- A bin lift's carriage has a C-shaped side plate, open toward the front. The stay bridges the opening, so that a bin on the upper fork does not spread it. One per side: 240 a year.
- It lies on the outer face of the plate, which is 10 mm thick. Datum is the lift post's centreline and the top of the lower fork's cross beams, on which the fork's rails lie.
- Ends: 80 mm forward and 30 mm below; 220 mm forward and 990 mm above.
- Load: 1.65 kNm of bending from half of a 500 kg bin, greatest 730 mm up, where the plate's roller sits on the centreline.
- Room: at the bottom of travel a fixed ramp passes 32 mm outside the plate's face. That is with 3 mm of shims under the plate's rollers; they are made up to each welded mast, for 0.5 mm of side play. The post's front flange is 45 mm forward of the datum.
- Outdoors.

The bin hangs behind the post, so the stay in front is pulled. At the roller's height it lies about 184 mm forward of the centreline. If stay and plate share the moment as a couple, the pull is 1.65 kNm / 0.184 m = 9 kN.

Rectangular tube of 40 x 20 x 3 mm in S355 has about 300 mm² of section, so the pull alone gives 30 MPa. The stay's axis lies 15 mm off the middle of the plate, which adds up to 0.135 kNm of bending, or 80 MPa at a section modulus of 1,680 mm³. That makes 110 MPa at most, under a third of the yield strength. The fixed ramp sets the size outward: with the 20 mm side standing off the plate, 12 mm is left. The gap shrinks with the rollers' shims, and side play takes another 0.5 mm, so 8.5 mm is left with no shims at all. A 30 mm side would leave 2 mm, and would strike the ramp with less than 1.5 mm of shims. The 40 mm side lies flat on the plate for the welds. At the lower end its rear edge is still 15 mm clear of the post.

The distance between the ends is 1,030 mm. Both ends lap on the flat plate, so square saw cuts are enough and the slope needs no mitre.

The model, in build123d:

```python
"""Stay, drawn upright: the origin is the middle of its lower end, z runs along it and x is square to the plate.
STAY_FOOT and STAY_HEAD are (forward, up) in the vehicle's coordinates, where the brief's datum is (-1995, 860)."""

import functools
import math
from build123d import *

STAY, STAY_FOOT, STAY_HEAD = (20, 40, 3), (-1915, 830), (-1775, 1850)  # the 20 side stands off the plate, to clear the ramp with any shims
S355 = "structural steel S355"
GREEN = "#0f6b38 paint"


def rhs(width, height, wall):
    """Rectangular hollow section."""
    with BuildSketch() as section:
        RectangleRounded(width, height, 2 * wall)
        RectangleRounded(width - 2 * wall, height - 2 * wall, wall, mode=Mode.SUBTRACT)
    return section.sketch


PIECES = {}


def named(part, name, entry):
    part.label, PIECES[name] = name, entry
    return part


def piece(entry):
    """Enters the piece that a make_ function gives in the parts list, under the function's name."""
    def enter(make):
        folder = make.__name__.removeprefix("make_")
        listed = entry if "bought" in entry else {"folder": folder, **entry}
        return functools.cache(lambda: named(make(), folder.replace("_", " ").capitalize(), listed))
    return enter


def made(material, finish):
    return piece({"material": material, "finish": finish})


@made(S355, GREEN)
def make_stay():
    with BuildPart() as stay:
        extrude(rhs(*STAY), round(math.dist(STAY_FOOT, STAY_HEAD)))
    return stay.part


result = make_stay()
```
